A tilt cylinder works a pair of rocker plates, and this pin joins them. The plates are 9.53 mm thick and 107 mm apart, and two other pins at their ends keep them from spreading. Each has a 22 mm bore with a 0.5 mm bevel at both mouths, and the cylinder's eye turns between them on two 25 mm bushes, each 25 mm long and close to a plate. Other plates pass 1.5 mm outside the rockers, so nothing may stand proud, and the rockers are too highly stressed here for a cross hole. The load reaches 49 kN, the place is full of dust and gets fresh grease through an M8 nipple from the left end, and 60 pins are made a year.

With no head and no cross pin allowed, the pin has to be held by its own shape. It is 24.94 mm in the middle and about 22 at both ends, so its shoulders are caught between the rockers. The right end is 22.04 mm and is pressed in; the left end is 21.94 and slips into its plate, with 0.2 mm of end play. At 126.1 mm long it lies flush.

Each side carries 24.5 kN. The bush's middle is about 18 mm from the plate's, which bends the pin with 0.44 kNm, or 290 MPa. That and the wear call for 42CrMo4, turned, induction hardened between the shoulders and ground. At the left end, with the nipple's bore, shear is 75 MPa.

Grease runs along a 6.8 mm bore and leaves by a 4 mm hole 44 mm from the left face, between the two bushes. From there it pushes the dust outward through both.

CAD program (build123d, mm):

```python
"""Shouldered pin. The tilt cylinder's pin in the rockers, hardened, ground and greased through its bore. It is pressed into the right rocker, and the left one slips on. Z runs from its left end face to the right."""

from build123d import *

T10 = 9.53
RUN = 0.06
PIN = 25
SHOULDERED_END, SHOULDERED_PRESS = 22, 0.04  # the pin is caught between the rockers by its shoulders, so that no cross hole cuts them here
PIN_FLOAT = 0.2
GREASE_WAY = 6.8
GREASE_AT = 44
NIPPLE_SEAT = 16
WIDE = 107
GRIP_WIDE = WIDE + 2 * T10


def half_section(*points):
    """A turned piece's section (r, z), to be revolved about Z."""
    return Plane.XZ * Face(Wire.make_polygon(points))


def round_bar(d, start, way, length, mode=Mode.ADD):
    """A cylinder from a point along a direction, in the part at hand."""
    add(Solid.make_cylinder(d / 2, length, Plane(start, z_dir=way)), mode=mode)


def bore(d, start, way, depth):
    round_bar(d, start, way, depth, Mode.SUBTRACT)


X = Vector(1, 0, 0)
Z = Vector(0, 0, 1)

r, slip, tight, root = (PIN - RUN) / 2, (SHOULDERED_END - RUN) / 2, (SHOULDERED_END + SHOULDERED_PRESS) / 2, 0.4
left, right = T10 + PIN_FLOAT, T10 + WIDE
with BuildPart() as part:
    revolve(half_section((0, 0), (slip - 0.5, 0), (slip, 0.6), (slip, left - root), (slip + root, left), (r - 0.2, left), (r, left + 0.4),
                         (r, right), (tight + root, right), (tight, right + root), (tight, GRIP_WIDE - 0.6), (tight - 0.5, GRIP_WIDE), (0, GRIP_WIDE)), Axis.Z)
    bore(NIPPLE_SEAT, (0, 0, 0), Z, 4)
    bore(8, (0, 0, 0), Z, 12)
    bore(GREASE_WAY, (0, 0, 0), Z, GREASE_AT + 3)
    bore(4, (0, 0, GREASE_AT), X, PIN)

result = part.part
```
